- Closes the coin mechanism of a gumball machine from behind and bears its turning disc.
- Datum: disc axis; x, y seen from behind; z inward from the body's outer face.
- Front plate: M4 bosses, 8.4 mm thick, tops z = 9.7, at (±39, -5), (±44, 41). Coin floor z = 1.3, ends y = 35.5; the quarter enters slanting.
- Disc: R29, back z = 0.9; hub 13.8 mm, to z = 8.5.
- Body wall: inside z = 3.0; opening reaches x = ±42 at y = -14, ±51 at y = 28. Lap behind it.
- Coin dog: 3 mm thick, to z = 1.7, on a 4 mm pin at (-38.9, 11.9), to z = 5.2.
- Pawl: 7.2 mm hole, 1.5 thick, at (26.4, 2.9), z = 10; 250 N. Its spring, 5.5 x 12 mm, 11 N, starts at (15.9, 15.7), pointing 55 degrees above x.
- Washer finger: from screw (-39, -5) through to the disc at (-18, 14).
- 20,000 yearly.

Bearing, pivot, spring seat and coin guide must agree in position, so one zinc casting holds them all. Only the bearing is reamed and one hole tapped.

The plate is 2.5 mm thick and starts at z = 3.2, just behind the body's wall, which its wings overlap by 4 mm. In the middle a raised bed comes forward to z = 1.1, 0.2 mm behind the disc, and keeps the coin in its recess. The bed stands 0.2 mm proud of the entry's floor, so its upper edge has a chamfer 5.3 mm long, over which the slanting coin slides in.

The bearing is 14 mm in bore and 6.9 mm long. Four hollow bosses fit over those of the front plate and locate the two.

The pawl turns on a 7 mm post, 1.7 mm high, tapped M4. Its 250 N over 7 x 1.5 mm is 24 MPa. A pocket beside it holds the spring's far end. A window, 16 x 7.5 mm, lets the washer finger through.

The model, in CadQuery:

```python
"""Back plate."""

import cadquery as cq
from math import acos, atan2, degrees, hypot

WALL = 2.5
PLATE_TOP = 57
PLATE_FOOT = -62
PLATE_TOP_W = 122
PLATE_FOOT_W = 73
REAR = -1.3
BACK = 3.2
COIN_AT = 22.5
HUB = 14
RATCHET_ROOT = 14.5
PLATE_SCREWS, BOSS_TOP, CAP_TOP, BEARING_TOP = [(-39, -5), (39, -5), (-44, 41), (44, 41)], 9.7, 11.7, 8
BACK_FOOT, BACK_WING, BACK_EARS = -14, 28, [(51, 33), (51, 48), (23, 48), (20, 34.8)]
BED_Z, BED_W, BED_NECK, BED_TOP = 1.1, 36, 23, 34.3  # the back plate's bed, on which the coin slides, just before the entry's floor
LEAD_IN = (5.3, 1.9)
DOG_ANGLE = 27.5
DOG_PIVOT = (-29, 28.5)
DOG_T = 3
DOG_PIN = 4
PAWL_ANGLE = -35
PAWL_ARM = 20
PAWL_RISE = 3
PAWL_Z = 10
PAWL_POST = 7
PAWL_SEAT = (-16, 4.5)
PAWL_SPRING_D = 5.5
PAWL_FITTED = 12
FINGER_TIP = 4
FINGER_WINDOW = 24


def plate_half(y):
    return (PLATE_FOOT_W + (PLATE_TOP_W - PLATE_FOOT_W) * (y - PLATE_FOOT) / (PLATE_TOP - PLATE_FOOT)) / 2


def pos(x, y, z=0):
    return cq.Location((x, y, z))


def turn(angle):
    return cq.Location((0, 0, 0), (0, 0, 1), angle)


DOG = turn(DOG_ANGLE) * pos(*DOG_PIVOT)
PAWL = turn(PAWL_ANGLE) * pos(PAWL_ARM, RATCHET_ROOT + PAWL_RISE)
DOG_AT = DOG.toTuple()[0][:2]
PAWL_AT = PAWL.toTuple()[0][:2]
FINGER_AT = PLATE_SCREWS[0]  # from this screw the washer finger lies along the coin's path
FINGER = pos(*FINGER_AT) * turn(degrees(atan2(FINGER_AT[1], FINGER_AT[0]) - acos(COIN_AT / hypot(*FINGER_AT))) - 90)


def block(w, d, r, z, to, draft, at=pos(0, 0)):
    sketch = cq.Sketch().rect(w, d).vertices().fillet(r)
    return cq.Workplane(cq.Plane(pos(0, 0, z) * at)).placeSketch(sketch).extrude(to - z, taper=draft)


def boss(d, z, to, draft, at=((0, 0),)):
    return cq.Workplane("XY", origin=(0, 0, z)).pushPoints(list(at)).circle(d / 2).extrude(to - z, taper=draft)


def both(*right):  # a symmetric outline from its right half
    return [*right, *((-x, y) for x, y in reversed(right))]


def coin_bed(inset, z, to):  # keeps the coin in the disc's recess
    bed = block(BED_W - 2 * inset, -2 * (BACK_FOOT + 0.5 + inset), 11 - inset, z, to, 4)
    return bed.union(block(BED_NECK - 2 * inset, BED_TOP - 2 * inset, 1.5, z, to, 4, pos(0, BED_TOP / 2)))


top, (run, drop) = BACK + WALL, LEAD_IN
corners = both((plate_half(BACK_FOOT), BACK_FOOT), (plate_half(BACK_WING), BACK_WING), *BACK_EARS)
outline = cq.Sketch().polygon([*corners, corners[0]]).vertices().fillet(1.5)

plate = (
    cq.Workplane("XY", origin=(0, 0, BACK))
    .placeSketch(outline)
    .extrude(WALL, taper=4)
    .union(boss(12.6, top, CAP_TOP, 3, PLATE_SCREWS))
    .union(boss(PAWL_POST + 3, top, PAWL_Z, 3, [PAWL_AT]))
    .union(boss(PAWL_POST, PAWL_Z, CAP_TOP, 1, [PAWL_AT]))
)

# rounds the inside corners at the feet of the bosses
plate = (
    plate.edges()
    .filter(lambda e: e.geomType() == "CIRCLE" and abs(e.Center().z - top) < 0.01 and e.radius() > 4)
    .fillet(0.5)
)

plate = plate.union(coin_bed(0, BACK, BED_Z)).cut(coin_bed(2.3, top, BED_Z + WALL))

# lets the coin in at a slant
plate = plate.cut(
    cq.Workplane("YZ")
    .polyline([(BED_TOP - run, BED_Z), (BED_TOP, BED_Z), (BED_TOP, BED_Z + drop)])
    .close()
    .extrude(BED_NECK / 2, both=True)
)

plate = plate.union(boss(HUB + 2 * WALL, BED_Z + WALL, BEARING_TOP, 4))
plate = plate.union(boss(DOG_PIN + 5, BACK, REAR + DOG_T + 0.2, 4, [DOG_AT]))

# holds the far end of a lever's spring
seat = PAWL * pos(*PAWL_SEAT)
plate = plate.union(block(PAWL_SPRING_D + 5, 5.2, 0.8, top, PAWL_Z + 4, 1.5, seat * pos(0, PAWL_FITTED - 0.2)))
plate = plate.cut(block(PAWL_SPRING_D + 0.7, 6, 0.4, PAWL_Z + 4, top, 1.5, seat * pos(0, PAWL_FITTED - 2.9)))

plate = (
    plate.cut(boss(8.8, BACK, BOSS_TOP, 2.5, PLATE_SCREWS))
    .cut(boss(4.8, BOSS_TOP, CAP_TOP, 4, PLATE_SCREWS))
    .cut(boss(DOG_PIN + 0.6, REAR + DOG_T, top, 3, [DOG_AT]))
    .cut(block(16, FINGER_TIP + 3.5, 1, top, BACK, 4, FINGER * pos(FINGER_WINDOW, 0)))  # for the washer finger
    .cut(block(9, 3.6, 1.6, BED_Z + WALL, BED_Z, 5, pos(0, COIN_AT) * turn(-50)))  # a slot behind the waiting coin
    .cut(boss(HUB, BED_Z, BEARING_TOP, 0))
    .cut(boss(4, CAP_TOP, BACK, 0, [PAWL_AT]))
)

result = plate
```
